The tractor carries a ballast block on its front hitch, filled with heavy concrete. We need the skin for its front, top and bottom; two end pieces will be made to follow your edges.

Take the middle of the back plate's lower edge as datum. The back plate is upright, 710 wide and 593 high. The filling is 630 kg at 4.4 kg/l, and steel plates inside take another 4.6 l. Stay within 950 wide and 340 deep.

Two towing plates, 115 wide and 16 thick, pass through the front on the centre line, their undersides 238 and 321 above the datum. They run through to the back plate, so the skin carries no towing load. The block leads the machine through crops and over ridges, so no square edges at the front, please. Ten a year.

The block has to hold 143 l of concrete plus 4.6 l of plates. At the back plate's height of 593, a depth of 310 and a width of 890 give that, with the front edges cut away.

One sheet of S235, 3 mm thick, makes front, two slopes, top and bottom with four parallel bends. The front face is 394 high. The lower slope rises 93 over 106, so the block rides up on a ridge. In plan the sheet narrows to 760 at the front and to the back plate's 710 behind, which leaves chamfers for the end pieces to close.

Wet filling presses with 4,400 × 9.81 × 0.593 = 26 kPa at the bottom. The sheet only has to hold until the concrete sets; after that it is a skin. Two slots, 0.2 larger than the towing plates, let these pass and be welded.

CAD program (CadQuery, mm):

```python
"""Weight shell, in the tractor's coordinates: the brief's datum, on the back plate's front face, lies at (0, -2112, 262). The front points to -y, and z is up."""

import math
import cadquery as cq

T3 = 3.04
T16 = 15.88
BEND_RADIUS = 3.2
WELD_PLAY = 0.2  # on the width and height of a slot that takes a welded plate; root gaps are drawn closed and beads are left out
WEIGHT_X, WEIGHT_FACE_X, WEIGHT_BACK_X = 445, 380, 355
WEIGHT_Y, WEIGHT_Z = (-2422, -2367, -2316, -2208, -2112), (262, 355, 749, 855)
JAW_Z = (500, 583)
JAW_W = 115

(face, corner, top, side, back), (floor, chin, brow, roof) = WEIGHT_Y, WEIGHT_Z


def across(half):
    """A symmetrical outline from the points of its +x half."""
    return half + [(-x, y) for x, y in half[::-1]]


def margin(angle):
    """The length that a bend takes from each of the flats beside it."""
    return BEND_RADIUS * math.tan(angle / 2)


def front_bend(fold, end):
    """The angle between the front and the slope from height fold to height end."""
    return math.atan2(top - face, abs(end - fold))


def panel(origin, x_dir, normal, half):
    """A flat of the sheet, with its metal on the outside."""
    return cq.Workplane(cq.Plane(origin, x_dir, normal)).polyline(across(half)).close().extrude(T3)


def slope_bend(fold, up, angle, width):
    """The bend between the front and a slope, which widens from the front's half width to the slope's."""
    y, z = face + BEND_RADIUS, fold - up * margin(angle)
    sections = []
    for k in range(5):
        t = k / 4
        x = WEIGHT_FACE_X + (width - WEIGHT_FACE_X) * t
        inner, outer = [
            (y - r * math.cos(angle * t), z + up * r * math.sin(angle * t))
            for r in (BEND_RADIUS, BEND_RADIUS + T3)
        ]
        sections.append(
            cq.Wire.makePolygon(
                [cq.Vector(x, *inner), cq.Vector(-x, *inner), cq.Vector(-x, *outer), cq.Vector(x, *outer)],
                close=True,
            )
        )
    return cq.Solid.makeLoft(sections)


def lid_bend(end, up, angle):
    """The bend between a slope and its lid, over the full width."""
    y, z = top + margin(angle), end - up * BEND_RADIUS
    at = lambda r, a: (y - r * math.sin(a), z + up * r * math.cos(a))
    inside, outside = BEND_RADIUS, BEND_RADIUS + T3
    return (
        cq.Workplane("YZ")
        .moveTo(*at(inside, 0))
        .threePointArc(at(inside, angle / 2), at(inside, angle))
        .lineTo(*at(outside, angle))
        .threePointArc(at(outside, angle / 2), at(outside, 0))
        .close()
        .extrude(WEIGHT_X, both=True)
    )


# front, with the slots for the jaws
low = chin + margin(front_bend(chin, floor))
high = brow - margin(front_bend(brow, roof))
shell = (
    cq.Workplane("XZ", origin=(0, face, 0))
    .center(0, (low + high) / 2)
    .rect(2 * WEIGHT_FACE_X, high - low)
    .extrude(T3)
)
slots = (
    cq.Workplane("XZ", origin=(0, face, 0))
    .pushPoints([(0, z + T16 / 2) for z in JAW_Z])
    .rect(JAW_W + WELD_PLAY, T16 + WELD_PLAY)
    .extrude(T3 + 1, both=True)
)
shell = shell.cut(slots)

# upper and lower slopes and lids
for fold, end, up in ((brow, roof, 1), (chin, floor, -1)):
    run, rise = top - face, abs(end - fold)
    length = math.hypot(run, rise)
    first = front_bend(fold, end)
    second = math.pi / 2 - first
    corner_at = length * (corner - face) / run
    width = WEIGHT_FACE_X + (WEIGHT_X - WEIGHT_FACE_X) * margin(first) / corner_at

    slope = panel(
        (0, face, fold),
        (up, 0, 0),
        (0, -rise, up * run),
        [(width, margin(first)), (WEIGHT_X, corner_at), (WEIGHT_X, length - margin(second))],
    )
    lid = panel(
        (0, top, end),
        (up, 0, 0),
        (0, 0, up),
        [(WEIGHT_X, margin(second)), (WEIGHT_X, side - top), (WEIGHT_BACK_X, back - top)],
    )
    shell = (
        shell.union(cq.Workplane(obj=slope_bend(fold, up, first, width)))
        .union(slope)
        .union(lid_bend(end, up, second))
        .union(lid)
    )

result = shell
```
